Each leg of a drone's landing frame ends on a skid. We need the fitting between them, four to a drone, 400 a year.

Put the datum where the leg's axis meets the skid's; they cross at right angles. The skid is a 30 mm round tube that must stay undrilled and be replaceable. A separate cap holds it from below: 22 mm wide along the skid, with ears 7.2 mm thick that begin 0.5 mm below the skid's axis, and 4.5 mm holes 21.5 mm to either side. The leg is a 25 mm tube that ends 21 mm above the datum and stays in for good. On its outer side it has two 4.2 mm holes, 48 and 64 mm up, for securing it.

Landing brings 600 N down the leg and 300 N sideways at the ground, 28 mm below the skid's axis. Mud, water and stones are normal.

One joint is permanent and the other has to open, so the fitting is a closed socket above and a half clamp below.

The socket is 51 mm deep, two diameters of the leg, with a bore of 25.1 mm for the glue. Its outside is 33 mm, which leaves a wall of nearly 4 mm. That is enough for more than five turns of an M4 thread, so I tap two holes in its outer side. The screws there enter the leg's holes and hold it even if the bond lets go.

The lower face stops 3 mm above the skid's axis, so the cap can close on the tube before the faces meet. Two M4 threads 21.5 mm out take its screws. The seat is 34 mm long.

Stress is low: 300 N at the ground makes 15 N m at the socket's floor, about 6 MPa. 6061-T6 milled from block is ample, anodised against mud and water.

CAD program (CadQuery, mm):

```python
"""Skid tee."""

import cadquery as cq

SIDES = (1, -1)
BOND = 0.1  # play of a bonded socket
LEAD = 0.5  # lead-in chamfer

LEG_D = 25
SKID_D = 30
TEE_GAP = 3
BOSS_D = 33  # the socket's outside
LENGTH = 72
WIDTH = 34
LEG_SCREWS = (48, 64)  # up the leg from the skid's axis


def tee_seat(main):
    return main / 2 + 6


def tee_screw(main):
    return main / 2 + 6.5


# the clamp's half, with the socket's boss on it
boss = cq.Workplane("XY", origin=(0, 0, TEE_GAP)).circle(BOSS_D / 2).extrude(LENGTH - TEE_GAP)
skid = cq.Workplane("XZ").circle(SKID_D / 2).extrude(WIDTH, both=True)
body = (
    cq.Workplane("XY", origin=(0, 0, TEE_GAP))
    .rect(2 * tee_screw(SKID_D) + 9, WIDTH)
    .extrude(SKID_D / 2 + 4 - TEE_GAP)
    .edges("|Z")
    .fillet(4)
    .union(boss)
    .cut(skid)
)

# the socket
socket = (
    cq.Workplane("XY", origin=(0, 0, tee_seat(SKID_D)))
    .circle((LEG_D + BOND) / 2)
    .extrude(LENGTH - tee_seat(SKID_D))
)
body = (
    body.cut(socket)
    .faces(">Z")
    .edges(cq.selectors.RadiusNthSelector(0))
    .chamfer(LEAD)
)

# the clamp's screws, then the leg's
clamp_taps = (
    cq.Workplane("XY", origin=(0, 0, TEE_GAP))
    .pushPoints([(s * tee_screw(SKID_D), 0) for s in SIDES])
    .circle(4 / 2)
    .extrude(SKID_D / 2 + 1.5)
)
leg_taps = (
    cq.Workplane("YZ", origin=(BOSS_D / 2, 0, 0))
    .pushPoints([(0, up) for up in LEG_SCREWS])
    .circle(4 / 2)
    .extrude(-5)
)

result = body.cut(clamp_taps).cut(leg_taps)
```
